At each end of a linear guide's block, a cap turns four rows of 3 mm balls back into the block. Datums: block end face, rail centreline, bed.

- Rows leave 7.4 mm out at heights 9.7 and 14.7 mm and return 13.04 mm out at 7.65 and 16.75 mm. Ball speed reaches 1.25 m/s.
- Separate half-round guides, radius 2 mm, form the inner walls of the turns. Grooves 1 mm wide and 0.5 mm deep in their flat backs take grease from their upper ends to their middles, 9.4 mm out at height 12.2 mm; from there the cap must lead it to both rows.
- M2 screws 11.5 mm out and 2.1 mm locating holes, 2 mm deep, 14.8 mm out, all at height 12.2 mm.
- A 15 × 15 mm grooved rail passes through; balls must leave its grooves smoothly.
- Hold a retainer tongue 6 × 0.8 × 1.6 mm, top at 17.1 mm, and two steel strips whose feet run through at heights 5.3 to 5.8 mm, 7.5 to 9.5 mm out, with rubber lips below. Each strip also plugs in by a tab 0.5 × 1.3 × 1.6 mm, centred 6.35 mm out at height 7.03 mm and leaning 20° toward the rail.
- M4 grease entry at height 20 mm feeding all rows; spare side entries, closed.
- Stay within 34 mm width, heights 4 to 28 mm, and 12 mm along the rail.
- Up to 70 °C; 100,000 a year.

Balls slide and knock through the turns, so the cap is acetal. Injection moulding forms the many pockets at once; they open along the rail, with a slide for each side's recesses.

The turns are 3.3 mm wide round the 3 mm balls. Their planes lean 20° up and 20° down, leaving 0.9 mm between each turn and the 2.4 mm screw hole. Cheeks beside a cut-back nose lift each ball from the rail before it reaches the nose. Two 2 mm spigots locate the cap in the block.

The cap clears the rail by 0.2 mm at its inner face and has a 0.4 mm lead-in outside. Retainer sockets are wide at the mouth and narrow inward, so blind assembly finds them. Grease runs from the tapped M4 port through channels 1.3 mm wide and 1 mm deep to the guides' upper ends. From the guides' middles, forks 1 mm wide and 0.5 mm deep in the cap's inner face lead it to both rows. Each side port stops 0.8 mm short of a grease well, ready to drill.

Body thickness is 8 mm, with corings to even the walls and 0.5° of draft.

CAD program (CadQuery, mm):

```python
"""End cap."""

from math import atan2, cos, degrees, hypot, radians, sin, sqrt, tan
import cadquery as cq

DRAFT = 0.5  # degrees, on mouldings
PLAY, END_PLAY = 0.1, 0.2  # a side and at each end, where one piece plugs into another
SOCKET_PLAY, SOCKET_TAPER = 0.15, 4  # a retainer's socket is wide at its mouth and snug at the tongue's tip
RAIL_W = 15
RAIL_H = 15
CROWN_W, WAIST_W = 10.6, 10
FOOT_H = 3.5
SHOULDER_Z = FOOT_H + (RAIL_W - WAIST_W) / 2  # the foot rises to the waist at 45 degrees
WAIST_TOP, RIDGE_LOW, RIDGE_HIGH = 9.35, 10.3, 13.8
BALL_D = 3
BALL_Y, ROWS_Z, ROW_PITCH = 7.4, 12.2, 5  # centres of the loaded balls
GROOVE_R = 0.515 * BALL_D  # the balls touch both grooves; their grade sets the preload
GROOVE_SHIFT = (GROOVE_R - BALL_D / 2) / sqrt(2)  # puts the contacts at 45 degrees
TURN_D = 3.3
MOUTH_D = 3.7  # lead-in where grooves, bores and turns meet
TURN_R, TURN_TILT = 3, 20  # the loops lean apart to pass the end screws
BLOCK_BOTTOM = 4.3
THROAT_TOP = 17.2
STEP_TOP = 5.9
SCREW_Y = 11.5
SCREW_HOLE_D = 2.4
SPIGOT_Y, SPIGOT_D, SPIGOT_L, SPIGOT_CHAMFER = 14.8, 2, 1.5, 0.3  # one on each leg of a cap, between its turns
CAP_T, CAP_W, CAP_TOP, CAP_CHAMFER = 8, 33, 24, 1
CAP_GAP, CAP_LEAD = 0.2, 0.4  # to the rail, and the lead-in for the rail's end
PORT_Z = 20
PORT_D = 4
PORT_CORED_D, PORT_MOUTH_D = 3, 5
SIDE_PORT_X, SIDE_PORT_Z, SIDE_PORT_D, SIDE_PORT_DEEP = 4.5, 21, 3.2, 2.5
PANEL_X, PANEL_Z, PANEL_W, PANEL_H, PANEL_DEEP = 4.2, 12.5, 3, 9, 0.3
CHANNEL_W, CHANNEL_DEEP, FORK_Y = 1.3, 1, 8.5  # grease channel
WELL_Y, WELL_D, WELL_DEEP = 12, 2.4, 6  # behind each blind side port
CORINGS = [(6.5, 20.7, 6, 4, 5.5), (7.8, 18.2, 6, 3.6, 2.2), (12.2, 16.3, 5.6, 3.8, 2.2), (11.2, 8.4, 7.6, 3.2, 2.2)]  # y, z, width, height, depth
CHEEK_RISE, SCOOP_X, SCOOP_END_RISE, SCOOP_END_X = 2.6, 2.4, 1.2, 3.2  # a scoop's slanted nose, from its cheek to the ridge
GUIDE_R = 2
GUIDE_END = 2.1
FEED_Y, FEED_W, FEED_DEEP = 9.4, 1, 0.5  # grease grooves behind the guide
TONGUE_W, TONGUE_T, TONGUE_L = 6, 0.8, 1.6
STRIP_T = 0.5
STRIP_LEAN = 20
STRIP_W, STRIP_ROOT_Y, STRIP_TOP = 2, 7.5, STEP_TOP - PLAY  # its foot
TAB_Z = 1.4
TAB_W = 1.3
SKIRT_TAIL_Y = 8.5
STRIP_BOTTOM, STRIP_EDGE_Y = STRIP_TOP - STRIP_T, STRIP_ROOT_Y + STRIP_W
SIDES = (1, -1)
ROWS = [(side, row) for side in SIDES for row in SIDES]
RETURN_Y = BALL_Y + 2 * TURN_R * cos(radians(TURN_TILT))
RETURN_RISE = ROW_PITCH / 2 + 2 * TURN_R * sin(radians(TURN_TILT))
TURN_Y, TURN_RISE = (BALL_Y + RETURN_Y) / 2, (ROW_PITCH / 2 + RETURN_RISE) / 2


def four(y, rise):
    """A place in the section for each of the four loops."""
    return [(side * y, ROWS_Z + row * rise) for side, row in ROWS]


def pair(y, z):
    return [(side * y, z) for side in SIDES]


BALL_ROWS = four(BALL_Y, ROW_PITCH / 2)
RAIL_GROOVES = four(BALL_Y + GROOVE_SHIFT, ROW_PITCH / 2 + GROOVE_SHIFT)
LOOPS = [cq.Location((0, *at), (1, 0, 0), 90 - side * (90 - row * TURN_TILT)) for (side, row), at in zip(ROWS, four(TURN_Y, TURN_RISE))]
HEEL_Y = BALL_Y - TURN_D / 2 / cos(radians(STRIP_LEAN)) + (ROWS_Z - ROW_PITCH / 2 - STRIP_TOP) * tan(radians(STRIP_LEAN))
LEGS = [cq.Location((0, 0, 0)), cq.Location((0, 0, 2 * ROWS_Z), (1, 0, 0), 180)]


def symmetric(*half):
    """The corners of an outline, from those of its +Y half, bottom to top."""
    return [*half, *[(-y, z) for y, z in reversed(half)]]


def rail_outline(grow):
    """The rail's section above its underside, grown all round."""
    corners = symmetric((RAIL_W / 2, 0), (RAIL_W / 2, FOOT_H), (WAIST_W / 2, SHOULDER_Z), (WAIST_W / 2, WAIST_TOP),
                        (RAIL_W / 2, RIDGE_LOW), (RAIL_W / 2, RIDGE_HIGH), (CROWN_W / 2, RAIL_H))
    section = cq.Sketch().polygon([*corners, corners[0]]).push(RAIL_GROOVES).circle(GROOVE_R, mode="s")
    return section.reset().faces().val().outerWire().offset2D(grow, "intersection")[0]


def cap_outline():
    return cq.Sketch().rect(CAP_W, CAP_TOP - BLOCK_BOTTOM).vertices().chamfer(CAP_CHAMFER)


def groove(points, width, depth):
    """A groove through the points, rounded at its bends."""
    path = cq.Workplane("YZ")
    for (y0, z0), (y1, z1) in zip(points, points[1:]):
        path = path.union(
            cq.Workplane("YZ")
            .transformed(rotate=(0, 0, degrees(atan2(z1 - z0, y1 - y0))), offset=((y0 + y1) / 2, (z0 + z1) / 2, 0))
            .rect(hypot(y1 - y0, z1 - z0), width)
            .extrude(depth)
        )
    for bend in points[1:-1]:
        path = path.union(cq.Workplane("YZ").pushPoints([bend]).circle(width / 2).extrude(depth))
    return path


def guide_bar(play=0):
    """A half-round bar across both turns of one leg, mitred at the end screw."""
    bar = cq.Workplane("XY", origin=(0, 0, GUIDE_END + play)).circle(GUIDE_R).extrude(-2 * ROW_PITCH)
    return (
        cq.Workplane("XY", origin=(0, TURN_Y, ROWS_Z))
        .box(CAP_W, CAP_W, CAP_W, centered=(False, True, False))
        .intersect(cq.Workplane(obj=bar.val().moved(LOOPS[0])))
        .mirror("XY", (0, 0, ROWS_Z), union=True)
    )


def return_mouth():
    """The lead-in from a return bore to its turn."""
    return cq.Solid.makeCone(MOUTH_D / 2, BALL_D / 2, MOUTH_D - BALL_D, cq.Vector(0, TURN_R, 0), cq.Vector(1, 0, 0))


def grease_fork():
    """Two equal branches, from the middle of a guide to the upper and the lower row."""
    return groove([BALL_ROWS[0], (FEED_Y, ROWS_Z), BALL_ROWS[1]], FEED_W, FEED_DEEP)


def turn_pocket():
    """The outer wall of a turn."""
    return (
        cq.Workplane("YZ")
        .moveTo(0, -TURN_D / 2)
        .lineTo(TURN_R, -TURN_D / 2)
        .threePointArc((TURN_R + TURN_D / 2, 0), (TURN_R, TURN_D / 2))
        .lineTo(0, TURN_D / 2)
        .close()
        .revolve(180, (0, 0, 0), (0, -1, 0))
        .union(return_mouth())
    )


def cap_hollows():
    """What is sunk into the cap's inner face: turns, seats, grease channels and sockets."""
    hollows = cq.Workplane("YZ")
    pocket = turn_pocket().val()
    for loop in LOOPS:
        hollows = hollows.union(cq.Workplane(obj=pocket.moved(loop)))
    bar = guide_bar(PLAY).val()
    for leg in LEGS:
        hollows = hollows.union(cq.Workplane(obj=bar.moved(leg)))
    # The scoops are cut back to a blunt nose. The cheeks beside them keep the balls in, and lift them before the nose.
    nose = symmetric((CHEEK_RISE, 0), (CHEEK_RISE, SCOOP_X), (SCOOP_END_RISE, SCOOP_END_X))
    scoops = (
        cq.Workplane("XZ", origin=(0, 0, ROWS_Z))
        .polyline([(x, -rise) for rise, x in nose])
        .close()
        .extrude(RAIL_W / 2 + CAP_GAP + SCOOP_END_X * tan(radians(DRAFT)), both=True)
    )
    channels = groove([(0, PORT_Z), (FORK_Y, PORT_Z), (WELL_Y, SIDE_PORT_Z)], CHANNEL_W, CHANNEL_DEEP).union(
        groove([(FORK_Y, PORT_Z), (TURN_Y, ROWS_Z + TURN_RISE)], CHANNEL_W, CHANNEL_DEEP)
    )
    wells = cq.Workplane("YZ").pushPoints(pair(WELL_Y, SIDE_PORT_Z)).circle(WELL_D / 2).extrude(WELL_DEEP, taper=DRAFT)
    # sockets for the retainers
    tongue_socket = (
        cq.Workplane("YZ")
        .center(0, THROAT_TOP - PLAY - TONGUE_T / 2)
        .rect(TONGUE_W + 2 * SOCKET_PLAY, TONGUE_T + 2 * SOCKET_PLAY)
        .extrude(TONGUE_L + END_PLAY, taper=SOCKET_TAPER)
    )
    tab_sockets = (
        cq.Workplane("YZ")
        .transformed(rotate=(0, 0, STRIP_LEAN), offset=(HEEL_Y, STRIP_TOP, 0))
        .center(-STRIP_T / 2, TAB_Z)
        .rect(STRIP_T + 2 * SOCKET_PLAY, TAB_W + 2 * SOCKET_PLAY)
        .extrude(TONGUE_L + END_PLAY, taper=SOCKET_TAPER)
        .mirror("XZ", union=True)
    )
    return (
        hollows.union(scoops)
        .union(grease_fork().mirror("XZ", union=True))
        .union(channels.mirror("XZ", union=True))
        .union(wells)
        .union(tongue_socket)
        .union(tab_sockets)
    )


def cap_side_recesses(side):
    """The blind spare port and the sunk panel on one side of the cap."""
    wall = (0, side * CAP_W / 2, 0)
    port = cq.Workplane("XZ", origin=wall).center(SIDE_PORT_X, SIDE_PORT_Z).circle(SIDE_PORT_D / 2).extrude(SIDE_PORT_DEEP, both=True)
    panel = cq.Workplane("XZ", origin=wall).center(PANEL_X, PANEL_Z).rect(PANEL_W, PANEL_H).extrude(PANEL_DEEP, both=True)
    return port.union(panel)


def strip_slot():
    """The way for a bottom seal through a cap's leg: the retainer's foot rests on a ledge, and a nose keeps it there."""
    root, tail, edge = STRIP_ROOT_Y - PLAY, SKIRT_TAIL_Y + PLAY, STRIP_EDGE_Y + PLAY
    ledge, nose, top = STRIP_BOTTOM - PLAY, STRIP_BOTTOM + PLAY / 2, STRIP_TOP + PLAY
    return (
        cq.Workplane("YZ")
        .polyline([(WAIST_W / 2, 0), (tail, 0), (tail, ledge), (edge, ledge), (edge, top), (root, top), (root, nose),
                   (WAIST_W / 2, nose)])
        .close()
        .extrude(CAP_T, taper=-DRAFT)
    )


def cap_moulding():
    """The cap before its port is tapped. The inner face lies at X = 0."""
    cap = (
        cq.Workplane("YZ", origin=(0, 0, (CAP_TOP + BLOCK_BOTTOM) / 2))
        .placeSketch(cap_outline())
        .extrude(CAP_T, taper=DRAFT)
    )
    sections = [
        rail_outline(CAP_GAP + x * tan(radians(DRAFT)) + lead).moved(cq.Location(cq.Plane.named("YZ", (x, 0, 0))))
        for x, lead in ((0, 0), (CAP_T - CAP_LEAD, 0), (CAP_T, CAP_LEAD))
    ]
    cap = cap.cut(cq.Workplane(obj=cq.Solid.makeLoft(sections, True)))
    slot = strip_slot()
    cap = cap.cut(slot).cut(slot.mirror("XZ"))
    cap = cap.cut(cap_hollows())
    for y, z, width, height, depth in CORINGS:
        coring = (
            cq.Workplane("YZ", origin=(CAP_T, 0, 0))
            .pushPoints(pair(y, z))
            .placeSketch(cq.Sketch().rect(width, height).vertices().fillet(1))
            .extrude(-depth, taper=DRAFT)
        )
        cap = cap.cut(coring)
    cap = cap.cut(cq.Workplane("YZ").pushPoints(pair(SCREW_Y, ROWS_Z)).circle(SCREW_HOLE_D / 2).extrude(CAP_T))
    cap = cap.cut(cq.Workplane("YZ").center(0, PORT_Z).circle(PORT_CORED_D / 2).extrude(CAP_T))
    spigots = cq.Workplane("YZ").pushPoints(pair(SPIGOT_Y, ROWS_Z)).circle(SPIGOT_D / 2).extrude(-SPIGOT_L)
    cap = cap.union(spigots).faces("<X").edges().chamfer(SPIGOT_CHAMFER)
    for side in SIDES:
        cap = cap.cut(cap_side_recesses(side))
    return cap


result = (
    cap_moulding()
    .copyWorkplane(cq.Workplane("YZ", origin=(CAP_T, 0, 0)))
    .pushPoints([(0, PORT_Z)])
    .cskHole(PORT_D, PORT_MOUTH_D, 90, CAP_T)
)
```
